Please design the base of a six-axis palletizing arm. It carries the whole arm and houses the first joint's drive. Datum: foot face z = 0, swivel axis vertical.

- Below: a floor plate with an O-ring of 218 mm mean diameter. Two 8 mm dowels stand up 8 mm on a 250 mm circle at 20° and 160°. Three M6 screws come up on a 240 mm circle at 60°, 180° and 300°.
- Four M12 bolts with 24 mm washers go down on the 250 mm circle, at 45° and every 90°.
- Drive, from the top at z = 206: 204 mm diameter for 46 mm, then a shoulder with sixteen M6 screws on a 190 mm circle and, midway between two, a 4 mm pin at 54°. Behind that it is 176 mm across and runs on through the foot.
- Power connector: M25 x 1.5, 36 mm clear round it, at 90° and z = 33.

Tipping moment is 800 Nm lasting, 1,530 Nm peak. Indoors, splashed, 300 a year.

The drive enters from above and runs out below, so the base is an open shell round one core. At 300 a year that suits sand casting in A356, milled only at the foot, drive seat, washer seats and connector.

The skin flares from 216 mm diameter at the top to 276 mm at the foot, which brings the M12 circle outside the drive. Four drafted pockets, open outward, let the bolts in from above. Their spot faces leave 13.5 mm of foot under each washer. At worst the 1,530 Nm peak tips along a diagonal, where one bolt takes the pull over 250 mm: 6.1 kN.

The foot's bore is about 208 mm, so the O-ring has a flat face to seal on. The wall is about 9 mm at mid-height and 6 mm round the drive's 204 mm bore. Dowel holes are 8.1 mm, because the floor comes up from below with its pins already in it. The connector gets a flat seat, milled into the flare 113 mm from the axis.

The part in FreeCAD (millimetres):

```python
"""Base."""

import math

import FreeCAD as App
import Part
from FreeCAD import Vector

J1_FACE = 206
FOOT_R, FOOT_T, BASE_BORE_R = 138, 14, 104
BASE_FLARE = [(FOOT_R - 3, FOOT_T), (123, 27), (115, 52), (111.5, 90), (109.6, 145), (108, J1_FACE)]
FOOT_BOLT_R, FOOT_BOLTS, FOOT_DOWELS, FOOT_POCKET, FOOT_POCKET_TOP = 125, (45, 135, 225, 315), (20, 160), 32, 90
FOOT_SEAT_Z, FOOT_WASHER = 13.5, (13, 24, 2.5)  # spot faces; ISO 7089 M12
FLOOR_SCREW_R = 120
FLOOR_SCREWS = (60, 180, 300)
FOOT_DOWEL, FOOT_DOWEL_OUT = (8, 20), 8
INLET_Z, INLET_R, INLET_ANGLE, INLET_THREAD = 33, 113, 90, 25
HYBRID_R = 17
STOCK, CORE_PRINT = 2.5, 35  # on machined faces of castings; how far a core stands out
PITCH = {2.5: 0.45, 3: 0.5, 4: 0.7, 5: 0.8, 6: 1, 8: 1.25, 10: 1.5, 12: 1.75}
CLEARANCE = {2.5: 2.9, 3: 3.4, 4: 4.5, 5: 5.5, 6: 6.6, 8: 9, 10: 11, 12: 13.5}
LEAD_IN = 0.5
DOWEL_D = 4
DOWEL_OUT = 4.5
DOWEL_ROOM = 0.1  # in a casting, for dowels that stand in another piece

# The large joint drive; Z runs from the housing's front face toward its cap
outer_bolts = (6, 95, 45)  # outer race and carrier to the housing
outer_count = 16
race_z = 15
race = (66, 102, 25)  # bore radius, outer radius, width
spline = (85, 22)  # circular spline's radius and width
carrier = (6, 3, 15, 70.5)  # flange thickness, cup wall, front wall, radius of the motor can
socket_angle = -36
ledge_z = race_z + race[2] + carrier[0]
ledge_r = spline[0] + carrier[1] + 0.5


def polar(r, angle):
    return r * math.cos(math.radians(angle)), r * math.sin(math.radians(angle))


def spaced(count, start=0):
    return [start + 360 * k / count for k in range(count)]


def turn(profile):
    """Revolves the corners (r, z) of a turned profile about Z."""
    points = [Vector(r, 0, z) for r, z in profile]
    face = Part.Face(Part.makePolygon(points + points[:1]))
    return face.revolve(Vector(0, 0, 0), Vector(0, 0, 1), 360)


def cutter(*steps):
    """A stepped hole (radius, depth) that goes down from its mouth at the origin."""
    outline, top = [(0, 0.5)], 0.5
    for r, depth in steps:
        outline += [(r, top), (r, -depth)]
        top = -depth
    return turn([*outline, (0, top)])


def tapped(m, depth):
    return cutter((m / 2, depth), ((m - PITCH[m]) / 2, depth + 2 * PITCH[m]))


def reamed(d, depth):
    return cutter((d / 2, depth), (d / 2 - 0.1, depth + 0.6))


def bolt_circle(tool, r, angles, z, way=1):
    """Copies of a cutter on a face at height z that looks up for way 1, down for -1."""
    rotation = App.Rotation(Vector(1, 0, 0), 0 if way > 0 else 180)
    copies = []
    for angle in angles:
        copy = tool.copy()
        copy.Placement = App.Placement(Vector(*polar(r, angle), z), rotation)
        copies.append(copy)
    return copies


def slot(r, width, z):
    half = width / 2
    a, b = Vector(r, half, z), Vector(r + 40, half, z)
    c, d = Vector(r + 40, -half, z), Vector(r, -half, z)
    return Part.Wire([
        Part.LineSegment(a, b).toShape(),
        Part.Arc(b, Vector(r + 40 + half, 0, z), c).toShape(),
        Part.LineSegment(c, d).toShape(),
        Part.Arc(d, Vector(r - half, 0, z), a).toShape(),
    ])


def notch(r, width, z0, z1, angles):
    """Drafted pockets, open outward, whose round ends are centred on the circle r."""
    grown = width + 2 * (z1 - z0) * math.tan(math.radians(1.5))
    pocket = Part.makeLoft([slot(r, width, z0), slot(r, grown, z1)], True, True)
    return [pocket.rotated(Vector(0, 0, 0), Vector(0, 0, 1), angle) for angle in angles]


def base_skin():
    corners = [BASE_FLARE[-1], (0, J1_FACE), (0, 0), (FOOT_R, 0), (FOOT_R - 0.4, FOOT_T - 2), BASE_FLARE[0]]
    outline = Part.makePolygon([Vector(r, 0, z) for r, z in corners])
    flare = Part.BSplineCurve()
    flare.interpolate([Vector(r, 0, z) for r, z in BASE_FLARE])
    face = Part.Face(Part.Wire(outline.Edges + [flare.toShape()]))
    body = face.revolve(Vector(0, 0, 0), Vector(0, 0, 1), 360)
    return body.cut(notch(FOOT_BOLT_R + 5.5, FOOT_POCKET, FOOT_T + 0.5, FOOT_POCKET_TOP, FOOT_BOLTS))


# Module seat
size, bolt_r, length = outer_bolts
grip = length - (ledge_z - race_z - LEAD_IN)
thread_depth = grip + 1.5 * PITCH[size]
neck_r, neck_depth = ledge_r - STOCK, ledge_z + round(thread_depth + 2 * PITCH[size])
seat_angle = INLET_ANGLE + socket_angle


def thicken_wall(r, depth):
    """Takes from the room what leaves a full flange at the opening, tapering into the wall."""
    wide = BASE_FLARE[-1][0] + 30
    profile = [(0, -5), (wide, -5), (wide, depth + 0.6 * (wide - r)), (r - 5, depth - 3), (0, depth - 3)]
    return turn([(x, J1_FACE - z) for x, z in profile])


def base_room():
    core = turn([(0, -CORE_PRINT), (BASE_BORE_R + 0.6, -CORE_PRINT), (BASE_BORE_R - 3, 170), (0, 170)])
    return core.cut(thicken_wall(neck_r, neck_depth))


piece = base_skin().cut(base_room())

# Bores first, then the holes
seat_bores = [
    (0, -1),
    (race[1] + LEAD_IN + 1, -1),
    (race[1], LEAD_IN),
    (race[1], ledge_z),
    (ledge_r, ledge_z),
    (ledge_r, neck_depth + 4),
    (0, neck_depth + 4),
]
piece = piece.cut(turn([(r, J1_FACE - z) for r, z in seat_bores]))

module_screws = bolt_circle(tapped(size, thread_depth), bolt_r,
                            spaced(outer_count, seat_angle + 180 / outer_count), J1_FACE - ledge_z)
module_dowel = bolt_circle(reamed(DOWEL_D + DOWEL_ROOM, DOWEL_OUT + 1), bolt_r, [seat_angle], J1_FACE - ledge_z)
foot_holes = bolt_circle(cutter((CLEARANCE[12] / 2, FOOT_T + 1)), FOOT_BOLT_R, FOOT_BOLTS, 0, -1)
foot_dowel_holes = bolt_circle(reamed(FOOT_DOWEL[0] + DOWEL_ROOM, FOOT_DOWEL_OUT + 2), FOOT_BOLT_R, FOOT_DOWELS, 0, -1)
floor_threads = bolt_circle(tapped(6, 13.5), FLOOR_SCREW_R, FLOOR_SCREWS, 0, -1)
piece = piece.cut(module_screws + module_dowel + foot_holes + foot_dowel_holes + floor_threads)

foot_seats = bolt_circle(cutter(((FOOT_WASHER[1] + 1) / 2, FOOT_POCKET_TOP - FOOT_SEAT_Z)),
                         FOOT_BOLT_R, FOOT_BOLTS, FOOT_POCKET_TOP)
inlet_hole = cutter((HYBRID_R + 1, FOOT_R - INLET_R), (INLET_THREAD / 2, FOOT_R - BASE_BORE_R + 3))
inlet_hole.Placement = App.Placement(
    Vector(*polar(FOOT_R, INLET_ANGLE), INLET_Z),
    App.Rotation(Vector(0, 0, 1), INLET_ANGLE) * App.Rotation(Vector(0, 1, 0), 90),
)
piece = piece.cut([inlet_hole] + foot_seats)

result = piece
Part.show(result)
```
